A drone's landing frame hangs from the body by four legs. This piece ends a leg and bolts up against the body's flat underside. Datum: the leg's centre at that joint.

- From below, a tubular socket is welded on: 18 mm outside, 14.4 mm bore, leaning 16.5 degrees from upright.
- Above, two M4 screws with 7.6 mm heads go up into the body, on a line through the datum, 24 mm to each side.
- The four legs are one weldment, so the screw places may be off by up to 0.7 mm.
- Pull at full thrust: 88 N per leg, from tank, liquid and frame. Landing pushes the piece against the body.
- The hollow leg is welded, then heated in an oven.
- Yearly number: 800.

It is a flat piece with three holes, so it is laser-cut from 3 mm 6061 sheet, which welds to the leg's socket and ages with it.

The outline is a slot shape, 64 mm long and 26 mm wide. The leaning socket meets it as an oval 18.8 mm long, so at least 3.6 mm is left beside it for the weld.

Each screw pulls with 44 N, about 15 mm from the socket's edge: 0.65 N m on a section of 26 × 3 mm, or 17 MPa.

The screw holes are 5.5 mm for M4, which takes up 0.75 mm of error in any direction; the 7.6 mm heads still bear all round. Just over 5 mm of metal remains beyond each hole.

A 6 mm hole in the middle opens into the socket's bore, so that hot gas can leave the leg during welding and ageing.

The part in FreeCAD (millimetres):

```python
"""Leg flange."""

import math
import FreeCAD as App
import Part
from FreeCAD import Vector

CLEAR = {3: 3.4, 4: 4.5, 5: 5.5}
FLANGE_T = 3
FLANGE_W = 26
FLANGE_HOLE = 17

x = FLANGE_HOLE * math.sqrt(2) - 5
r = FLANGE_W / 2
outline = Part.Wire([
    Part.LineSegment(Vector(-x, -r, 0), Vector(x, -r, 0)).toShape(),
    Part.Arc(Vector(x, -r, 0), Vector(x + r, 0, 0), Vector(x, r, 0)).toShape(),
    Part.LineSegment(Vector(x, r, 0), Vector(-x, r, 0)).toShape(),
    Part.Arc(Vector(-x, r, 0), Vector(-x - r, 0, 0), Vector(-x, -r, 0)).toShape(),
])
flange = Part.Face(outline).extrude(Vector(0, 0, FLANGE_T))

for hole_x in (-FLANGE_HOLE * math.sqrt(2), FLANGE_HOLE * math.sqrt(2)):
    # wide, for the weldment's scatter
    flange = flange.cut(Part.makeCylinder(CLEAR[5] / 2, FLANGE_T + 2, Vector(hole_x, 0, -1)))
flange = flange.cut(Part.makeCylinder(3, FLANGE_T + 2, Vector(0, 0, -1)))  # vent

result = flange
Part.show(result)
```
